A delivery robot's 4.2 kg battery slides in between two uprights, and a bar across their fronts keeps it there. Design the upright. Heights count from its foot, other sizes from its axis.

- It also ties two steel decks, 142 mm apart. An M5 screw comes through each deck on the axis and reaches 9 mm in.
- The bar's back lies 6 mm in front of the axis. Its M5 screw enters level, 34 mm up, and reaches 9 mm in.
- The battery's side passes 8 mm from the axis.
- Worst case: the robot hits a wall and stops at 100 m/s². The battery then pulls each upright forward with 210 N at the bar.
- Fitters have hand tools only, and must be able to hold the part while they tighten it.
- Dry indoor air; 4,000 a year.

Hexagon bar, 12 mm across flats, answers two points at once: a spanner holds it, and a flat gives the bar a square seat 6 mm from the axis. Its corners reach 6.9 mm, which leaves the battery 1.1 mm.

The length of 142 mm is turned from free-cutting steel, faced, chamfered and tapped M5 x 12 deep at both ends. The cross hole is drilled and tapped in a jig before the post is zinc-plated. This hole goes right through, so either flat can face forward, and it lies well clear of the end threads.

The cross hole is also the weakest section. Taken as a beam on two supports, the post sees 210 x 34 x 108/142 = 5,400 N mm. The hole leaves a section modulus of about 88 mm³, so the stress is about 62 MPa, far below what this steel yields at.

The model, in build123d:

```python
"""Battery post."""

import math
from build123d import *

PLATE = 3
PITCH, MOUTH = {3: 0.5, 4: 0.7, 5: 0.8}, 0.3  # coarse threads, and the countersink of a tapped hole
FLOOR_Z = 38
LIDAR_DECK_Z = 183
FLOOR_TOP = FLOOR_Z + PLATE
POST_FLATS, POST_THREAD, POST_END_D = 12, 12, 11.6  # hexagon bar
BATTERY_BAR_Z = 75
UP = (Align.CENTER, Align.CENTER, Align.MIN)


def rise(degrees):
    return math.tan(math.radians(degrees))


def facing(y, way, x=0, z=0):
    """An upright plane at y that looks along way * y; its own y is the height."""
    return Plane((x, y, z), (-way, 0, 0), (0, way, 0))


def level(z, way=1, x=0, y=0):
    return Plane((x, y, z), (1, 0, 0), (0, 0, way))


def outline(points):
    """A closed outline; a third number rounds that corner."""
    flat = [p[:2] for p in points]
    turn = sum(a[0] * b[1] - b[0] * a[1] for a, b in zip(flat, flat[1:] + flat[:1]))
    with BuildSketch() as shape:
        Polygon(*(flat if turn > 0 else flat[::-1]), align=None)
        for x, y, radius in (p for p in points if len(p) > 2):
            fillet(shape.vertices().sort_by_distance((x, y, 0))[0], radius)
    return shape.sketch


def peg(plane, diameter, length, taper=0):
    """A round boss or hole from the plane; a taper widens it as it goes."""
    with BuildPart(plane) as solid:
        if taper:
            Cone(diameter / 2, diameter / 2 + length * rise(taper), length, align=UP)
        else:
            Cylinder(diameter / 2, length, align=UP)
    return solid.part


def spun(profile):
    """A round body from its section (r, z); a third number rounds that corner."""
    with BuildPart() as body:
        with BuildSketch(Plane.XZ):
            add(outline(profile))
        revolve(axis=Axis.Z)
    return body.part


def tapped_hole(mouth, size, depth):
    """A blind thread with its countersink, and the tap drill three pitches deeper."""
    r, core, end = size / 2, (size - PITCH[size]) / 2, depth + 3 * PITCH[size]
    return mouth.location * spun([(0, 0), (r + MOUTH, 0), (r, -MOUTH), (r, -depth), (core, -depth), (core, -end), (0, -end - core * rise(20))])


CHASSIS_POST_L = LIDAR_DECK_Z - FLOOR_TOP


def post(length):
    """Hexagon bar, so that a spanner holds it; chamfered and tapped M5 at both ends."""
    end, c = POST_END_D / 2, 2
    with BuildPart() as bar:
        with BuildSketch():
            RegularPolygon(POST_FLATS / 2, 6, major_radius=False)
        extrude(amount=length)
        add(spun([(0, 0), (end, 0), (end + c, c), (end + c, length - c), (end, length), (0, length)]), mode=Mode.INTERSECT)
        add([tapped_hole(face, 5, POST_THREAD) for face in (level(0, -1), level(length))], mode=Mode.SUBTRACT)
    return bar.part


# tapped across its flats for the battery bar
with BuildPart() as bar:
    add(post(CHASSIS_POST_L))
    add(peg(facing(-POST_FLATS / 2, 1, 0, BATTERY_BAR_Z - FLOOR_TOP), 5, POST_FLATS), mode=Mode.SUBTRACT)

result = bar.part
```
